Needed: the internal backbone of a robot's 13 inch touch screen head. Datum: centre of the glass's front face, x across, y up; the display's own centre lies 3 mm below it.

In front, a spacing frame and glass are taped on round the border; their back is 7.5 mm behind the face. Behind, a cover with an inside of 329 x 245 mm screws on, M3, at (±130, 102), (±45, 102) and (±136, -98). A display board stands 15.5 mm behind the face, M3, on a 62 x 48 mm pattern round (-110, -10); its flat lead to the panel in front passes at (-110, 48). Hinge ears sit 42.5 mm behind the face, M4, at (±35, ±16), and a hinge cover likewise at (±57, 0). A camera barrel of 8 mm looks out at (0, 104).

Someone may push the head's edge with 100 N, 125 mm from the hinge line, with the hinge at its stop. The head should stay light, as friction holds it up. 200 a year.

Everything mounts on one plane, so a flat plate is enough: 2 mm 6061-T6, laser-cut, 328 x 244 mm, which leaves 0.5 mm inside the cover. Aluminium keeps it near a third of steel's weight at the same thickness.

The push bends the plate about the line of the hinge screws: 100 x 109 mm = 11 N m. Over the width left beside the cut-outs that is about 70 MPa, far below yield. Stress will be higher close to the screws, where each fixing is pulled with some 200 N, so that spot is to be tested.

Threads in 2 mm would be weak, and the parts behind need spacing anyway. So the plate gets round holes for clinched standoffs, ten of 4.2 mm for M3 and six of 7.1 mm for M4. The front stays flat for the tape.

A 60 x 36 mm window at (-110, 50) passes the panel's lead. Its twin at x = 110 and one of 70 x 60 mm save weight. The camera's hole is 8.5 mm.

The model, in build123d:

```python
"""Head chassis. z = 0 is the plate's back, 9.5 mm behind the glass's front face; z points to the front."""

import math
from build123d import *

SIDES = (1, -1)  # the robot's own left and right; from in front, +x is on the right
CLINCH = {3: 4.2, 4: 7.1}  # holes for self-clinching standoffs
LIGHT = 2
HEAD = (335, 251, 18)
HEAD_CORNER = 30
HEAD_WALL = 2.5
COVER_SCREWS = [(130, 102), (45, 102), (136, -98)]
EAR_SCREWS, CAP_SCREWS = [(35, s * 16) for s in SIDES], [(57, 0)]
FACE_BOARD_AT = (-110, -10)
FACE_BOARD_HOLES = (62, 48)
EYE_AT, EYE_D = 104, 8


def both(points):
    """Each point, and its twin on the other side."""
    return [(s * p[0], *p[1:]) for s in SIDES for p in points]


def grid(size, centre=(0, 0)):
    """The four corners of a rectangle."""
    return [(centre[0] + a * size[0] / 2, centre[1] + b * size[1] / 2) for a in SIDES for b in SIDES]


def outline(*corners):
    """A face through corners (u, v) or (u, v, radius)."""
    spots, ends, edges = [Vector(c[0], c[1]) for c in corners], [], []
    for k, (p, corner) in enumerate(zip(spots, corners)):
        r = corner[2] if len(corner) > 2 else 0
        a, b = (spots[k - 1] - p).normalized(), (spots[(k + 1) % len(spots)] - p).normalized()
        half = math.radians(a.get_angle(b)) / 2
        ends.append((p + a * (r / math.tan(half)), p + (a + b).normalized() * (r / math.sin(half) - r), p + b * (r / math.tan(half))) if r else (p,))
    for here, after in zip(ends, ends[1:] + ends[:1]):
        if len(here) == 3:
            edges.append(Edge.make_three_point_arc(*here))
        if (after[0] - here[-1]).length > 1e-6:
            edges.append(Edge.make_line(here[-1], after[0]))
    face = Face(Wire(edges))
    return face if face.normal_at().Z > 0 else -face


def rounded(size, r, centre=(0, 0), grow=0):
    w, h = size[0] / 2 + grow, size[1] / 2 + grow
    return outline(*[(centre[0] + a * w, centre[1] + b * h, r + grow) for a, b in ((1, -1), (1, 1), (-1, 1), (-1, -1))])


def head_inside(gap):
    return rounded(HEAD, HEAD_CORNER, grow=-HEAD_WALL - gap)


def holes(points, d):
    """Round holes, as faces to be cut from a plate."""
    return [Pos(p[0], p[1]) * Face(Wire.make_circle(d / 2)) for p in points]


def plate(face, t, *cutouts):
    with BuildPart() as part:
        with BuildSketch():
            add(face)
            for faces in cutouts:
                add(faces, mode=Mode.SUBTRACT)
        extrude(amount=t)
    return part.part


HEAD_STANDOFFS = both(COVER_SCREWS) + grid(FACE_BOARD_HOLES, FACE_BOARD_AT)

windows = [rounded((60, 36), 8, (s * 110, 50)) for s in SIDES] + [rounded((70, 60), 8, (115, -20))]

result = plate(head_inside(1), LIGHT, windows, holes([(0, EYE_AT)], EYE_D + 0.5), holes(HEAD_STANDOFFS, CLINCH[3]), holes(both(EAR_SCREWS + CAP_SCREWS), CLINCH[4]))
```
